On a telescopic boom, a long hydraulic cylinder lies beside the roof and needs steadying near its front end. Its barrel is 60 mm in diameter and pinned 1,042 mm further back. Seen from the end, with the boom's axis as datum, the barrel's centre is 78 mm to the side and 148 mm up. The boom below has an upright side face 62.8 mm from the axis, and from there a roof rises at 30 degrees to a ridge 84.6 mm up. The bend between the two has an outside radius of 16 mm. The barrel is slid in from the rear at assembly. It carries only the cylinder's weight and shaking on site, outdoors; 60 a year.

The barrel comes in endways, so the support can be a closed ring, with no cap or screws. One flat plate across the boom does it: S355, 10 mm thick, laser cut and welded on.

The hole is 60.5 mm. The 0.5 mm of clearance lets the barrel slide through, yet stops it from swaying. That is only 0.25 mm all round, closer than a plate can be welded by measurement, so it is welded on with a 60 mm dummy barrel held by the rear pin and passed through the hole. Round the hole there is nearly 12 mm of steel.

The barrel hangs out beyond the boom's side, so the plate grips the boom on two faces. Its lower edge meets the flat of the roof for 47 mm and that of the upright face for 34 mm. Welds on both resist sideways rocking better than one on the roof alone. The inner corner is cut sharp, which clears the boom's rounded bend, so the plate seats on the flats.

The part in FreeCAD (millimetres):

```python
"""Cylinder saddle, seen from the end: x runs across the boom and y up, with the boom's axis at y = BOOM_Z."""

import math
import FreeCAD as App
import Part
from FreeCAD import Vector

BOOM_Z = 170
ROOF = 30
BOOM_WALL = 6
PAD_T = 5
PAD_PLAY = 0.4
STEP = BOOM_WALL + PAD_T + PAD_PLAY
STAGE_2 = (40, 50.5)  # a hexagon: from its axis to the upright faces, and to the slanted faces
STAGE_1 = (STAGE_2[0] + STEP, STAGE_2[1] + STEP)
OUTER = (STAGE_1[0] + STEP, STAGE_1[1] + STEP)
TELE = (-78, 318)
TELE_D = 60
LUG_T = 10


def polar(r, angle, about=(0, 0)):
    return Vector(about[0] + r * math.cos(math.radians(angle)), about[1] + r * math.sin(math.radians(angle)), 0)


def lobes(circles):
    """A face whose edge runs anticlockwise round circles (x, y, r); r is negative in a hollow, and a corner has none."""
    circles = [(*c, 0)[:3] for c in circles]
    runs = []
    for a, b in zip(circles, [*circles[1:], circles[0]]):
        out = math.degrees(math.atan2(b[1] - a[1], b[0] - a[0]) - math.acos((a[2] - b[2]) / math.dist(a[:2], b[:2])))
        runs.append((out, polar(a[2], out, a), polar(b[2], out, b)))
    edges = []
    for (out, start, end), (turned, after, _), circle in zip(runs, [*runs[1:], runs[0]], [*circles[1:], circles[0]]):
        edges.append(Part.LineSegment(start, end).toShape())
        if circle[2]:
            sweep = (turned - out) % 360 if circle[2] > 0 else -((out - turned) % 360)
            edges.append(Part.Arc(end, polar(circle[2], out + sweep / 2, circle), after).toShape())
    return Part.Face(Part.Wire(edges))


def hex_corner(size):
    """Where a slanted face meets an upright one, and the ridge."""
    roof = math.radians(ROOF)
    return (size[1] - size[0] * math.sin(roof)) / math.cos(roof), size[1] / math.cos(roof)


def roof_line(s, y):
    """A point on the outer boom's roof, y from its middle on side s."""
    return s * y, BOOM_Z + hex_corner(OUTER)[1] - y * math.tan(math.radians(ROOF))


plate = lobes([
    (-OUTER[0], 175), roof_line(-1, OUTER[0]), roof_line(-1, 14), (*TELE, TELE_D / 2 + 12), (-OUTER[0] - 16, 185, 8),
]).extrude(Vector(0, 0, LUG_T))
plate = plate.cut(Part.makeCylinder((TELE_D + 0.5) / 2, LUG_T, Vector(*TELE, 0)))

result = plate
Part.show(result)
```
